Six of these line a cart's drum and guide an anodised aluminium lamp unit, 292 mm across and 18 kg, as it is lowered in and lifted out by hand. It should slide dry, without scratches, with 0.5 to 1.2 mm of play all round. Each part stands upright between a shelf and a rim 163 mm above it, and also holds the rim down. From the drum's axis, two M4 screws come up through the shelf at 151.5 mm, 7 mm to either side of the part's middle, and one comes down through the rim at 154.5 mm. The drum's bore is 321 mm, up to 0.8 mm a side out of round, and the finished frame is lowered into its mouth. That makes 1,200 a year.

Acetal slides dry on anodised aluminium and is softer than it, so the lamp unit isn't scratched. It also holds M4 threads 14 mm deep, which saves inserts. The section is constant, so I saw the part from 12 by 25 mm bar and only mill two edges and tap three holes. A moulding this thick would sink as it cools.

The length is the 163 mm between shelf and rim. The inner face stands 146.9 mm from the axis, which leaves 0.9 mm to the lamp unit's 146 mm radius. The outer corners reach 159.4 mm, inside the drum's 160.5 mm even when it is 0.8 mm out.

The upper inner edge has a 1.5 mm chamfer that leads the lamp unit in. The lower outer edge has one of 2 mm, so that the frame finds its way into the drum's mouth. It doesn't press the drum round: with the frame centred, a mouth that is 0.8 mm out still clears the corners by 0.3 mm.

The part in CadQuery (millimetres):

```python
"""Guide rail. The origin is the middle of its foot, on the shelf and 152.9 from the drum's axis; X points outward, Z up."""

import cadquery as cq

RIM_Z = 556
SHELF_TOP = 393
RAIL_T, RAIL_W, RAIL_R, RAIL_SCREW_R, RAIL_TAP, RAIL_LEAD = 12, 25, 152.9, 154.5, 14, 1.5
RAIL_H, RAIL_FOOT_R, RAIL_FOOT, RAIL_HEEL = RIM_Z - SHELF_TOP, 151.5, (-7, 7), 2

# Guides the lamp unit with 0.9 of play and holds the rim down; the lower outer edge leads the frame into the drum's mouth
rail = (
    cq.Workplane("XY")
    .box(RAIL_T, RAIL_W, RAIL_H, centered=(True, True, False))
    .faces(">Z").edges("<X").chamfer(RAIL_LEAD)
    .faces("<Z").edges(">X").chamfer(RAIL_HEEL)
    .copyWorkplane(cq.Workplane("XY"))
    .pushPoints([(RAIL_FOOT_R - RAIL_R, y) for y in RAIL_FOOT])
    .circle(2)
    .cutBlind(RAIL_TAP)
    .copyWorkplane(cq.Workplane("XY", origin=(0, 0, RAIL_H)))
    .pushPoints([(RAIL_SCREW_R - RAIL_R, 0)])
    .hole(2 * 2, RAIL_TAP)
)

result = rail
```
